- Wanted: the lower half of a clamp round an 80 mm trimming spindle, carried by a robot.
- Datum: the spindle's axis (x); z up.
- Upper half: a saddle that ends level with the axis, 96 mm long and 124 wide, with four M8 threads, 22 deep, at (±32, ±51). The screws come from below.
- Underneath hangs a block that carries a dust pipe. It lies flat at z = −56 and is held by four M6 screws at (±30, ±22), which enter by 10 mm.
- Load: the spindle must not slip or turn; allow 200 N from pipe and hose, 118 mm to one side.
- Plastic dust, quick robot motion, so low mass counts.
- 1,500 a year.

To grip, the two halves must not meet. The cap stops 1.5 mm below the spindle's axis, so the M8 screws close it on the 80 mm body before the faces touch.

The cap is 56 mm deep under the axis, which leaves 16 mm of metal beneath the bore. Screws through that whole depth would be long, so counterbores 34 deep bring the heads up. M8 x 40 then passes 20.5 mm of cap and the gap, and has 18 mm of thread in the saddle.

The M6 threads are 12 deep. At 22 mm off centre the metal under the bore is 22.6 mm thick, so even the tap drill stays 6 mm short of it. The pipe's 200 N x 118 mm, over 44 mm between screw rows, pulls each screw of one row with about 270 N, or 320 N with its share of the weight.

Its sides slope in toward the sole to save mass. It is milled from a block of 6061-T6 in four set-ups and anodised.

CAD program (build123d, mm):

```python
"""Spindle cap. z is up; the spindle's axis runs along x at y = 0, z = -255 (SPINDLE_Z), so the sole lies at z = -311."""

import math
from collections import namedtuple
from build123d import *

AXES = {"X": ((1, 0, 0), (0, 1, 0), (0, 0, 1)), "Y": ((0, 1, 0), (1, 0, 0), (0, 0, 1)), "Z": ((0, 0, 1), (1, 0, 0), (0, 1, 0))}
PITCH = {3: 0.5, 4: 0.7, 5: 0.8, 6: 1, 8: 1.25, 10: 1.5, 12: 1.75, 16: 2, 20: 2.5, 36: 4}  # ISO 261
CLEAR = {3: 3.4, 4: 4.5, 5: 5.5, 6: 6.6, 8: 9, 10: 11, 12: 13.5, 16: 17.5, 20: 22}  # ISO 273 medium
LEAD_IN = 0.5
SEAL_LEAD = (0.9, 2.5)  # 20 degrees, where an O-ring enters a bore or a lip goes over a shaft: across, along
Holes = namedtuple("Holes", "side level at steps thread fit over sealed", defaults=((), None, (), 0, 0))
EDGE = (LEAD_IN, LEAD_IN)


def way(side):
    return Vector(AXES[side[1]][0]) * (1 if side[0] == "+" else -1)


def spot(side, level, at=(0, 0)):
    along, first, second = map(Vector, AXES[side[1]])
    return along * level + first * at[0] + second * at[1]


def polar(radius, angle, about=(0, 0)):
    return (about[0] + radius * math.cos(math.radians(angle)), about[1] + radius * math.sin(math.radians(angle)))


def plane(side, level=0, at=(0, 0), turn=0):
    return Plane(spot(side, level, at), x_dir=spot(side, 0, polar(1, turn)), z_dir=way(side))


def on(side, level=0, at=(0, 0), turn=0):
    return plane(side, level, at, turn).location


def corners(a, b, about=(0, 0)):
    return [(about[0] + i * a / 2, about[1] + j * b / 2) for i, j in ((1, 1), (-1, 1), (-1, -1), (1, -1))]


ADAPTER = dict(radius=85, thick=18, ear=(-108, 0), ear_r=20, spigot=6)
CHANGER = dict(d=(134, 128, 116), z=(-ADAPTER["thick"], -62, -100, -132), thread=(116, 2), split=-80, flange=(112, 10), neck=100, pilot=(40, 5), pin=6, pin_at=(0, 30), sunk=20)
SPINDLE_Z = -255
SPINDLE_D = 80
HOLDER = dict(long=96, wide=124, corner=14, ear=32, shoulder=58, neck=64, flange=14, gap=1.5, cap=56, sole=72)  # ear, shoulder and cap: from the spindle's axis
HOLDER_THREADS = Holes("-Z", SPINDLE_Z, corners(64, 102), thread=(8, 22))
CAP_HOLES = Holes("-Z", SPINDLE_Z - HOLDER["cap"], HOLDER_THREADS.at, [(15, 34), (CLEAR[8], HOLDER["cap"] - HOLDER["gap"])])
CAP_THREADS = Holes("-Z", CAP_HOLES.level, corners(60, 44), thread=(6, 12))


def turned(profile, at=Plane.XY, mode=Mode.ADD):
    """Revolves (radius, z) corners about the z axis of the plane; a third number rounds that corner."""
    with BuildSketch(Plane(at.origin, x_dir=at.x_dir, z_dir=-at.y_dir)) as half:
        Polygon(*[p[:2] for p in profile], align=None)
        for r, z, radius in [p for p in profile if len(p) == 3]:
            fillet(half.vertices().sort_by_distance((r, z, 0))[0], radius)
    return revolve(half.sketch, Axis(at.origin, at.z_dir), mode=mode)


def tube(outside, bore, start, end, at=Plane.XY, mode=Mode.ADD):
    return turned([(bore / 2, start), (outside / 2, start), (outside / 2, end), (bore / 2, end)], at, mode)


def outline(points, side="+Z", level=0):
    """A face through corners across an axis; a third number rounds that corner."""
    face = Face(Wire.make_polygon([spot(side, level, p) for p in points]))
    for p in [p for p in points if len(p) == 3]:
        face = face.fillet_2d(p[2], [face.vertices().sort_by_distance(spot(side, level, p))[0]])
    return face


def prism(points, side, start, end, mode=Mode.ADD, taper=0):
    face, along = outline(points, side, start), spot(side, end - start).normalized()
    return extrude(face if face.normal_at().dot(along) > 0 else -face, abs(end - start), taper=taper, mode=mode)


def pitch(thread):
    return thread[2] if len(thread) == 3 else PITCH[thread[0]]


def mouth(holes, d):
    """The lead-in of a bore that fits: across, along."""
    return SEAL_LEAD if d == holes.sealed else EDGE


def drill(*patterns, frame=Location()):
    """Bores, counterbores and tapped holes. H7 bores have a lead-in; a tap drill runs three pitches past its thread."""
    for holes in patterns:
        steps, profile, top = list(holes.steps), [(0, holes.over)], holes.over
        if holes.thread:
            size, depth = holes.thread[:2]
            core = size - pitch(holes.thread)
            steps = sorted([s for s in steps if s[0] != core] + [(size, depth), (core, max([depth + 3 * pitch(holes.thread)] + [s[1] for s in steps]))], reverse=True)
        for d, depth in steps:
            across, along = mouth(holes, d)
            profile += [(d / 2 + across, top), (d / 2, top - along)] if d in holes.fit else [(d / 2, top)]
            profile.append((d / 2, top := -depth))
        cutter = turned(profile + [(0, top)], mode=Mode.PRIVATE)
        add([frame * on(holes.side, holes.level, at) * cutter for at in holes.at], mode=Mode.SUBTRACT)


def mirrored(half):
    return half + [(-p[0], *p[1:]) for p in half[::-1]]


CLAMP_PLAN = [(*p, HOLDER["corner"]) for p in corners(HOLDER["long"], HOLDER["wide"])]
CAP_PROFILE = mirrored([(HOLDER["sole"] / 2, CAP_HOLES.level, 16), (HOLDER["wide"] / 2, SPINDLE_Z - HOLDER["ear"], 20), (HOLDER["wide"] / 2, SPINDLE_Z - HOLDER["gap"])])


def clamp_half(profile):
    prism(profile, "+X", -HOLDER["long"] / 2, HOLDER["long"] / 2)
    prism(CLAMP_PLAN, "+Z", CAP_HOLES.level, CHANGER["z"][3], Mode.INTERSECT)
    tube(SPINDLE_D, 0, -HOLDER["long"], HOLDER["long"], plane("+X", 0, (0, SPINDLE_Z)), Mode.SUBTRACT)


with BuildPart() as cap:
    clamp_half(CAP_PROFILE)
    drill(CAP_HOLES, CAP_THREADS)

result = cap.part
```
